Requirements for the fixed spindle on which a robot's camera head turns. Heights are from its seat in the base.

- Base: pilot bore 24, four M5 threads on a 43 circle, in a recess 57 wide and 6 deep. The head turns 2 mm above that recess.
- Rotary seal 30 × 42 × 7, from 8 to 15 high.
- Two ball bearings 25 × 42 × 9 side by side, from 16 to 34; they must be held axially.
- Worm wheel: bore 20, hub's lower face at 38, fixed by an M5 set screw at 43.
- A tube 13.2 mm outside turns within the spindle over its full height, with cables in it.
- Loads: 12 N·m of tilting at the seat, 4 N·m about the axis.
- Cement dust reaches the seal. Build rate: 60 a year.

Everything steps down from the bottom, so all of it can be assembled from above: 30 mm for the seal, 25 for the bearings, 20 for the wheel. I turn it from C45, which can be hardened where the seal runs. Dust under the lip would soon cut a groove in soft steel. Track and bearing seats are ground together, so the seal runs true.

A 14 mm bore leaves 0.4 mm round the turning tube. The weakest part of the bearing seat, 25 mm outside and 14 inside, has a section modulus of 1,383 mm³, so even the full 12 N·m gives only 9 MPa.

The bearings sit on the shoulder below the 25 mm seat, and a circlip in a 23.9 mm groove holds them from above. The wheel rests on the next shoulder, with a flat 0.5 mm deep for its set screw.

The flange is 56 mm across and 6 thick. Its screws are countersunk, because the head passes just above them.

CAD program (CadQuery, mm):

```python
"""Pan spindle. z is the height above the ground on which the robot stands; the spindle's seat in the base lies at z = 618."""

import cadquery as cq

CLEAR = {3: 3.4, 4: 4.5, 5: 5.5, 6: 6.6}
SUNK_HEAD = 2.24  # ISO 10642: head over thread
LEAD_IN = 0.5
FLAT = 0.5
STEER_SEAL = (30, 42, 7)  # DIN 3760
KING_BORE = 14
KING_FLANGE_D, KING_FLANGE_T, KING_PCD, KING_PILOT = 56, 6, 43, 24
NECK_TOP = 624
FLOOR_TOP = 654
PAN_BEARING, PAN_BEARING_Z, PAN_CLIP = (25, 42, 9), 634, (23.9, 1.2)  # 6905, DIN 471 25 x 1.2
SHAFT_D = 20
WHEEL_W = 8
WHEEL_HUB = (30, 10)
WORM_RISE = 16
PAN_WORM_Z, PAN_CLIP_Z, PAN_FLANGE_Z = FLOOR_TOP + WORM_RISE, PAN_BEARING_Z + 2 * PAN_BEARING[2], NECK_TOP - KING_FLANGE_T
PAN_SEAT_Z, PAN_TOP = PAN_WORM_Z - WHEEL_W / 2 - WHEEL_HUB[1], PAN_WORM_Z - 1
PAN_SPINDLE_SECTION = [
    (KING_BORE / 2, PAN_FLANGE_Z - 3), (KING_PILOT / 2 - 0.02, PAN_FLANGE_Z - 3), (KING_PILOT / 2 - 0.02, PAN_FLANGE_Z), (KING_FLANGE_D / 2, PAN_FLANGE_Z), (KING_FLANGE_D / 2, NECK_TOP),
    (STEER_SEAL[0] / 2, NECK_TOP), (STEER_SEAL[0] / 2, PAN_BEARING_Z), (PAN_BEARING[0] / 2, PAN_BEARING_Z), (PAN_BEARING[0] / 2, PAN_CLIP_Z), (PAN_CLIP[0] / 2, PAN_CLIP_Z),
    (PAN_CLIP[0] / 2, PAN_CLIP_Z + 1.3), (PAN_BEARING[0] / 2, PAN_CLIP_Z + 1.3), (PAN_BEARING[0] / 2, PAN_SEAT_Z), (SHAFT_D / 2 - 0.01, PAN_SEAT_Z), (SHAFT_D / 2 - 0.01, PAN_TOP),
    (KING_BORE / 2, PAN_TOP)]


def rim(diameter, z):
    """Picks the circular edge of this diameter at height z."""
    return lambda e: e.geomType() == "CIRCLE" and abs(e.radius() - diameter / 2) < 1e-3 and abs(e.Center().z - z) < 1e-3


PAN_SET_Z = PAN_SEAT_Z + WHEEL_HUB[1] / 2
FLAT_W = 7

spindle = (
    cq.Workplane("XZ")
    .polyline(PAN_SPINDLE_SECTION)
    .close()
    .revolve(360, (0, 0, 0), (0, 1, 0))
)

# lead-ins at both ends, round the flange and on the bearing seats
spindle = spindle.faces("<Z").edges().chamfer(LEAD_IN)
spindle = spindle.faces(">Z").edges().chamfer(LEAD_IN)
spindle = spindle.edges(cq.selectors.RadiusNthSelector(-1)).chamfer(LEAD_IN)
spindle = spindle.edges().filter(rim(PAN_BEARING[0], PAN_SEAT_Z)).chamfer(LEAD_IN)
spindle = spindle.edges().filter(rim(STEER_SEAL[0], PAN_BEARING_Z)).chamfer(0.8)

# countersunk screws through the flange
spindle = (
    spindle.copyWorkplane(cq.Workplane("XY", origin=(0, 0, NECK_TOP)))
    .polarArray(KING_PCD / 2, 45, 360, 4)
    .cskHole(CLEAR[5], SUNK_HEAD * 5, 90)
)

# flat for the wheel's set screw
flat = cq.Workplane("XY", origin=(0, SHAFT_D / 2 - FLAT / 2, PAN_SET_Z)).box(SHAFT_D, FLAT, FLAT_W)

result = spindle.cut(flat)
```
